Four posts, one on each beam end, hold the shock absorbers that stop a 1.85 t carriage on a floor track. That makes 40 a year.

Measure from the middle of the beam end's underside. The beam is a steel box, 120 wide and 100 high, and the post is welded against its end. Up to height 62 the post stands in a notch of the end cross member, 120 wide and 50 long.

The absorber's axis is 198 mm up, parallel to the beam. Its square flange, 90 × 90, bears on the post's track side with four M10 screws on a 70 mm square. Its body, 64 in diameter, reaches 170 mm out behind the flange. The carriage pushes it outward with 40 kN. Indoor use.

The absorber sits 98 mm above the beam, so the post is a short cantilever. A flat plate does this without ribs. I flame-cut it from 40 mm S355, 120 wide to fill the notch and 258 high, with R25 top corners.

The worst section is at the beam's top: 40,000 × 98 / (120 × 40² / 6) = 122 MPa, about a third of yield. The 68 mm hole for the absorber's body begins 64 mm higher, where the moment is much smaller, and leaves 2 mm all round.

The push goes from the flange straight into the plate, so the four M10 screws only locate and hold. Their threads are 22 deep and stay blind in the 40 mm. They are tapped, and masked when the welded frame is painted.

The model, in build123d:

```python
"""End post, drawn lying flat: y is the height above the beam's underside, and the track side, which meets the beam's end, is z = 40."""

import math
from typing import NamedTuple
from build123d import *

PITCH = {3: 0.5, 4: 0.7, 5: 0.8, 6: 1, 8: 1.25, 9.525: 1.5875, 10: 1.5, 12: 1.75, 16: 2, 20: 2.5, 24: 3}
TAP_DRILL = {3: 2.5, 4: 3.3, 5: 4.2, 6: 5, 8: 6.8, 9.525: 8, 10: 8.5, 12: 10.2, 16: 14, 20: 17.5, 24: 21}
SUNK_HEAD = 8.96
LEAD = 0.8  # lead-in chamfer of seats and spigots


class Holes(NamedTuple):
    """A pattern of holes that go down from a plane. kind: drill, countersink, ream or tap (through), socket (reamed) or blind (tapped); sink: counterbore depth; above: metal that the counterbore clears over the plane."""

    plane: Plane
    points: list
    d: float
    depth: float
    kind: str = "drill"
    sink: float = 0
    sink_d: float = 0
    above: float = 0


class Seat(NamedTuple):
    """A round machined face or bore: its floor lies on the plane, and metal is taken from there up to height. cored: the hole that is there already; fit: bored, with a lead-in."""

    plane: Plane
    points: list
    d: float
    height: float
    cored: float = 0
    fit: bool = False


class Flat(NamedTuple):
    """A milled face between two corners."""

    plane: Plane
    low: tuple
    high: tuple
    height: float


def tapped(plane, points, m, depth, through=False):
    return Holes(plane, points, m, depth, "tap" if through else "blind")


def up(z):
    return Plane.XY.offset(z)


def grid(xs, ys):
    return [(x, y) for x in xs for y in ys]


def both(size):
    return -size, size


def machine(*features):
    """Cuts flats, seats and holes from the part that is being built."""
    for f in features:
        if isinstance(f, Flat):
            with Locations(f.plane * Pos(*f.low)):
                Box(f.high[0] - f.low[0], f.high[1] - f.low[1], f.height, align=Align.MIN, mode=Mode.SUBTRACT)
            continue
        r = f.d / 2
        if isinstance(f, Seat):
            outline = [(0, f.height), (0, 0), (r, 0), *([(r, f.height - LEAD), (r + LEAD, f.height)] if f.fit else [(r, f.height)])]
        else:
            pilot, foot = (TAP_DRILL[f.d] / 2, f.depth + 3 * PITCH[f.d]) if f.kind == "blind" else (r - 0.15, f.depth + 0.5)
            floor = [(0, -foot - 0.6 * pilot * (f.kind == "socket")), (pilot, -foot), (pilot, -f.depth)] if f.kind in ("blind", "socket") else [(0, -f.depth)]
            mouth = [(r, -f.sink), (f.sink_d / 2, -f.sink), (f.sink_d / 2, f.above)] if f.sink_d else [(r, r - SUNK_HEAD / 2), (SUNK_HEAD / 2, 0)] if f.kind == "countersink" else [(r, 0)]
            outline = [*floor, (r, -f.depth), *mouth, (0, f.above)]
        cutter = Solid.revolve(lathe(outline), 360, Axis.Z)
        add([cutter.moved(f.plane.location * Pos(x, y)) for x, y in f.points], mode=Mode.SUBTRACT)


def outline(points, plane=Plane.XY):
    """A face through points (x, y) or (x, y, corner radius)."""
    face = Face(Wire.make_polygon([p[:2] for p in points]))
    face = face if face.normal_at().Z > 0 else -face
    for x, y, radius in (p for p in points if len(p) > 2 and p[2]):
        face = face.fillet_2d(radius, [min(face.vertices(), key=lambda v: math.hypot(v.X - x, v.Y - y))])
    return face.moved(plane.location)


def lathe(points):
    """The half section (r, z) of a round piece."""
    return outline(points, Plane.XZ)


POST_T, POST_BUFFER_Z = 40, 198  # the buffers strike the carriage's edge at half its height
POST_OUTLINE = [(-60, 0), (60, 0), (60, POST_BUFFER_Z + 60, 25), (-60, POST_BUFFER_Z + 60, 25)]
BUFFER_BODY = (64, 170)
BUFFER_SCREWS = grid(both(35), both(35))
POST_HOLE = Holes(up(POST_T), [(0, POST_BUFFER_Z)], BUFFER_BODY[0] + 4, POST_T)
POST_THREADS = tapped(up(POST_T), [(x, POST_BUFFER_Z + y) for x, y in BUFFER_SCREWS], 10, 22)


def plate(points, thickness, *features, windows=(), edge=0):
    """edge: the chamfer round its outline and windows, on both sides."""
    with BuildPart() as part:
        extrude(outline(points), thickness)
        for window in windows:
            extrude(outline(window), thickness, mode=Mode.SUBTRACT)
        if edge:
            chamfer(part.faces().filter_by(Plane.XY).edges(), edge)
        machine(*features)
    return part.part


result = plate(POST_OUTLINE, POST_T, POST_HOLE, POST_THREADS)
```
